This block fixes a spray head to the end of the rod that moves it sideways. Datum in mm: the rod's axis, x ahead, z up; the block's outer face is flush with the rod's end.

- Rod: 19.98 across, hollow, with an upright 6.1 cross hole 9.5 from its end.
- A head plate lies on the outer face and a guide arm on the inner one. Two M6 screws, at x -12, z 24.75 and 48.75, pass through all three.
- Loads: 400 N along the rod; 390 N backward, up to 170 outboard of the outer face.
- The ground is 101 below the axis; keep 60 of that free.
- The head must come off the rod with hand tools. Wet paint and hosing. 100 a year.

The backward load is the hard one. 390 N at 170 mm is 66 N m, and the head plate tips on the block's rear edge, only 14 mm from the screws. They see 4.7 kN together, 2.4 kN each, which M6 stainless screws hold.

I mill the block from 19.05 mm 6061-T6 plate, 52 mm wide and 79 mm high. It reaches 18 mm below the rod's axis and 61 mm above, where the screws are. Its full thickness is bored 20 mm for the rod.

A split clamp could slip or turn on a hard rod. I use an M6 cross screw instead: clearance from below up to the rod, and thread in the solid metal above it. A 40 mm screw gets 12 mm of grip there, and in double shear it carries 400 N easily. With hose and cables undone, one screw out and the head slides off. Corners have a 3 mm radius, and the block is tumbled and left bare.

CAD program (CadQuery, mm):

```python
"""Rod block. From the rod's axis x runs ahead and y up (the brief's z); z runs outward from the inner face."""

import cadquery as cq

CLEAR = {3: 3.4, 4: 4.5, 5: 5.5, 6: 6.6, 8: 9, 10: 11, 12: 13.5}
FLOOR = 133
SLIDE_X = 292
BARREL_D = 63.5
SLIDE_Z = FLOOR - BARREL_D / 2
ROD_D = 20
BLOCK_T, BLOCK_X, BLOCK_Z, BLOCK_BOLTS = 19.05, (266, 318), (83, 162), [(280, 150), (280, 126)]

PITCH = {3: 0.5, 4: 0.7, 5: 0.8, 6: 1, 8: 1.25, 10: 1.5, 12: 1.75, 16: 2}


def tapped(d, depth, pitch=None, drilled=None):
    """A blind tapped hole from z = 0 up, with its drilling."""
    pitch = pitch or PITCH[d]
    core, drilled = (d - pitch) / 2, drilled or depth + 3 * pitch
    return (
        cq.Workplane("XZ")
        .polyline([(0, 0), (d / 2, 0), (d / 2, depth), (core, depth), (core, drilled), (0, drilled + 0.6 * core)])
        .close()
        .revolve(360, (0, 0), (0, 1))
    )


block = (
    cq.Workplane("XY")
    .moveTo(sum(BLOCK_X) / 2 - SLIDE_X, sum(BLOCK_Z) / 2 - SLIDE_Z)
    .rect(BLOCK_X[1] - BLOCK_X[0], BLOCK_Z[1] - BLOCK_Z[0])
    .extrude(BLOCK_T)
    .edges("|Z")
    .fillet(3)
    .faces(">Z")
    .workplane(origin=(0, 0, BLOCK_T))
    .hole(ROD_D)
    .pushPoints([(x - SLIDE_X, z - SLIDE_Z) for x, z in BLOCK_BOLTS])
    .hole(CLEAR[6])
)

# cross screw through the rod
block = block.cut(cq.Workplane("XZ", origin=(0, 0, BLOCK_T / 2)).circle(3.05).extrude(20))
block = block.cut(tapped(6, 26).rotate((0, 0, 0), (1, 0, 0), -90).translate((0, 0, BLOCK_T / 2)))

result = block
```
